The body of an air gripper: it is the cylinder, guides the piston rod and carries the jaw rails. Datum: rear joint and cylinder axis.

- Rear cap: 50 × 30 mm, sealed spigot Ø26 × 4, two M4 at x ±20.5.
- Piston: Ø25, 13 mm long, 8 mm stroke from the spigot's end. Rod Ø8, O-ring cord 1.5.
- Wedge on the rod, with the piston back: 6 mm thick; 10 mm wide from 36 to 38 mm, then widening to 29 mm at 51 mm.
- Rails: above and below, 50 × 30 mm overall, from 43 mm. Each has two M2.5 at x ±20, 47.8 mm and two 2.5 mm dowels at x ±5, 48.6 mm, 9.5 mm off the axis. Their pockets for the body's front end are 45.2 mm wide and 8.1 mm long, with R2 corners. Jaws start at 51.3 mm.
- Below: two M5 with Ø8 × 4 sleeves at x ±16.5, 22 mm.
- Left: M5 air ports. Right: switch holder, M3 at 16 and 28 mm, 5.5 down.

Air is 6.3 bar, 8 at worst. 1.2 million strokes a year; 200 bodies.

Cylinder and rod bore must share an axis, so both are cut in one set-up from 6061-T6 flat bar. Hard anodising gives piston and rod a surface to run on, without a liner or bush.

The Ø25 bore is 25 mm deep: 4 for the spigot, 13 for the piston, 8 for the stroke. It leaves 2.5 mm of wall above and below, and 2 mm at the wider mouth, where the hoop stress at 8 bar is 0.8 × 13 / 2 = 5.2 MPa.

The mouth is Ø26 for 7.5 mm, because the closing duct opens there. At assembly the piston's O-ring passes it untouched and then slides up a 30° ramp into the bore. Opening air goes from its port through a Ø3 gallery to the bore's floor.

Ahead of that, the Ø8 rod bore holds the O-ring and guides the rod. Stepped slots, 9 mm high, leave room for the wedge. A tongue, 45 × 19 mm and 8 mm long, goes between the rails and takes their screws and dowels. Its front corners are chamfered 2 mm, which leaves a gap of 0.1 mm at the sides and front. With 1.2 mm they would foul the R2 corners of the rails' pockets by 0.025 mm.

The model, in CadQuery:

```python
"""Gripper body."""

import math
import cadquery as cq

REAR, RIGHT, LEFT, DOWN = (0, -1, 0), (1, 0, 0), (-1, 0, 0), (0, 0, -1)
PITCH = {2: 0.4, 2.5: 0.45, 3: 0.5, 4: 0.7, 5: 0.8, 6: 1, 8: 1.25}  # ISO metric coarse
DRILL_POINT = 0.3  # length of a 118 degree point over its diameter
LEAD = 0.3  # lead-in chamfer of small fits
PRESS = 0.02  # a pressed shaft is so much over its hole
DOWEL_PLAY = 0.02  # the hole that slips over a dowel


class Holes:
    """Like holes in one face. kind: drill, tap, ream or flat (square bottom). way: out of the face."""

    def __init__(self, kind, d, depth, places, way, countersink=0):
        self.kind = kind
        self.d = d
        self.depth = depth
        self.places = places
        self.way = way
        self.countersink = countersink  # diameter at the face, 90 degrees

    @property
    def drill_d(self):
        return {"tap": round(self.d - PITCH.get(self.d, 0), 2), "ream": round(self.d - 0.2, 1)}.get(self.kind, self.d)

    @property
    def drill_depth(self):
        return self.depth + {"tap": 1.6 * PITCH.get(self.d, 0), "ream": 0.6}.get(self.kind, 0)

    @property
    def mouth(self):
        return self.countersink or (self.d + 2 * LEAD if self.kind == "ream" else 0)


CORD_DEPTH = 1.25
CORD_GROOVE = 2
GRIPPER_W, GRIPPER_H, GRIPPER_CHAMFER = 50, 30, 1.2
BODY_L = 43
BORE_D, BORE_L, ROD_D = 25, 25, 8
TONGUE_W = 45
TONGUE_L = 8
TONGUE_CHAMFER = 2  # clears the R2 corners of the rails' pockets
GUIDE_H = 19
BODY_END = BODY_L + TONGUE_L
WEDGE_ROOM_H, WEDGE_ROOMS = 9, ((34, 39.5), (15, 35))  # width and floor of both steps
MOUTH_D, MOUTH_L, MOUTH_CHAMFER = 26, 7.5, 0.6
RAMP_D, RAMP_ANGLE = 25.8, 30  # the piston's O-ring passes the closing duct untouched, and then a ramp
RAMP_END = MOUTH_L + (RAMP_D - BORE_D) / 2 / math.tan(math.radians(RAMP_ANGLE))
ROD_GROOVE_D, ROD_GROOVE_Y = ROD_D + 2 * CORD_DEPTH, 27  # the hard-anodised bore ahead of it guides the wedge's rod
BODY_BORE = [  # diameter and y of the corners
    (0, 0),
    (MOUTH_D + 2 * MOUTH_CHAMFER, 0),
    (MOUTH_D, MOUTH_CHAMFER),
    (MOUTH_D, MOUTH_L),
    (RAMP_D, MOUTH_L),
    (BORE_D, RAMP_END),
    (BORE_D, BORE_L),
    (ROD_D, BORE_L),
    (ROD_D, ROD_GROOVE_Y),
    (ROD_GROOVE_D, ROD_GROOVE_Y),
    (ROD_GROOVE_D, ROD_GROOVE_Y + CORD_GROOVE),
    (ROD_D, ROD_GROOVE_Y + CORD_GROOVE),
    (ROD_D, WEDGE_ROOMS[1][1]),
    (0, WEDGE_ROOMS[1][1]),
]
CAP_SCREW_X = 20.5
CAP_TAPS = Holes("tap", 4, 10.7, [(sx * CAP_SCREW_X, 0, 0) for sx in (1, -1)], REAR)
CLOSE_PORT, OPEN_PORT = (6, 10.3), (37, 0)  # y and z; M5 air ports
GALLERY_X = -10.7
PORT_TAPS = Holes("tap", 5, 4.8, [(-GRIPPER_W / 2, y, z) for y, z in (CLOSE_PORT, OPEN_PORT)], LEFT)
CLOSE_DUCT = Holes("drill", 2, 18.5, PORT_TAPS.places[:1], LEFT)
OPEN_DUCT = Holes("drill", 2, GRIPPER_W / 2 + GALLERY_X, PORT_TAPS.places[1:], LEFT)
GALLERY = Holes("drill", 3, OPEN_PORT[0] + 0.5 - BORE_L, [(GALLERY_X, BORE_L, 0)], REAR)
MOUNT_X, MOUNT_Y, CENTRING = 16.5, 22, (8, 5.3, 4)  # centring sleeve: outside, bore, length
MOUNT_TAPS = Holes("tap", 5, 9.3, [(sx * MOUNT_X, MOUNT_Y, -GRIPPER_H / 2) for sx in (1, -1)], DOWN)
BODY_SEATS = Holes("flat", CENTRING[0] + DOWEL_PLAY, CENTRING[2] / 2 + 0.1, MOUNT_TAPS.places, DOWN, countersink=CENTRING[0] + 2 * LEAD)
RAIL_SCREW_X, RAIL_SCREW_Y, RAIL_DOWEL_X, RAIL_DOWEL_Y = 20, 4.8, 5, 5.6
RAIL_TAPS = [Holes("tap", 2.5, 6.3, [(sx * RAIL_SCREW_X, BODY_L + RAIL_SCREW_Y, sz * GUIDE_H / 2) for sx in (1, -1)], (0, 0, sz)) for sz in (1, -1)]
TONGUE_DOWELS = [Holes("ream", 2.5 - PRESS, 3.2, [(sx * RAIL_DOWEL_X, BODY_L + RAIL_DOWEL_Y, sz * GUIDE_H / 2) for sx in (1, -1)], (0, 0, sz)) for sz in (1, -1)]  # blind: the dowels stop in them
HOLDER_Z, HOLDER_SCREWS = -5.5, (16, 28)
HOLDER_TAPS = Holes("tap", 3, 5.8, [(GRIPPER_W / 2, y, HOLDER_Z) for y in HOLDER_SCREWS], RIGHT)


def turned(plane, points):
    """Turns a half section of (diameter, height) corners about the plane's own y."""
    return cq.Workplane(plane).polyline([(d / 2, h) for d, h in points]).close().revolve(360, (0, 0, 0), (0, 1, 0))


def drilled(part, *sets):
    """Takes out sets of holes."""
    for holes in sets:
        points = [(0, 0)]
        points += [(holes.mouth, 0), (holes.d, (holes.d - holes.mouth) / 2)] if holes.mouth else [(holes.d, 0)]
        points.append((holes.d, -holes.depth))
        if holes.kind == "flat":
            points.append((0, -holes.depth))
        else:
            if holes.drill_d < holes.d:
                points += [(holes.drill_d, -holes.depth), (holes.drill_d, -holes.drill_depth)]
            points.append((0, -holes.drill_depth - DRILL_POINT * holes.drill_d))
        tool = turned("XZ", points).val()
        for place in holes.places:
            part = part.cut(cq.Workplane(obj=tool.moved(cq.Plane(place, normal=holes.way).location)))
    return part


tongue = (
    cq.Workplane("XY", origin=(0, BODY_L, 0))
    .box(TONGUE_W, TONGUE_L, GUIDE_H, centered=(True, False, True))
    .edges("|Z and >Y")
    .chamfer(TONGUE_CHAMFER)
)
body = (
    cq.Workplane("XY")
    .box(GRIPPER_W, BODY_L, GRIPPER_H, centered=(True, False, True))
    .edges("|Y")
    .chamfer(GRIPPER_CHAMFER)
    .union(tongue)
)
for width, floor in WEDGE_ROOMS:
    room = cq.Workplane("XZ", origin=(0, BODY_END, 0)).slot2D(width, WEDGE_ROOM_H).extrude(BODY_END - floor)
    body = body.cut(room)
body = body.cut(turned("XY", BODY_BORE))
body = drilled(body, CAP_TAPS, PORT_TAPS, CLOSE_DUCT, OPEN_DUCT, GALLERY, MOUNT_TAPS, BODY_SEATS, *RAIL_TAPS, *TONGUE_DOWELS, HOLDER_TAPS)

result = body
```
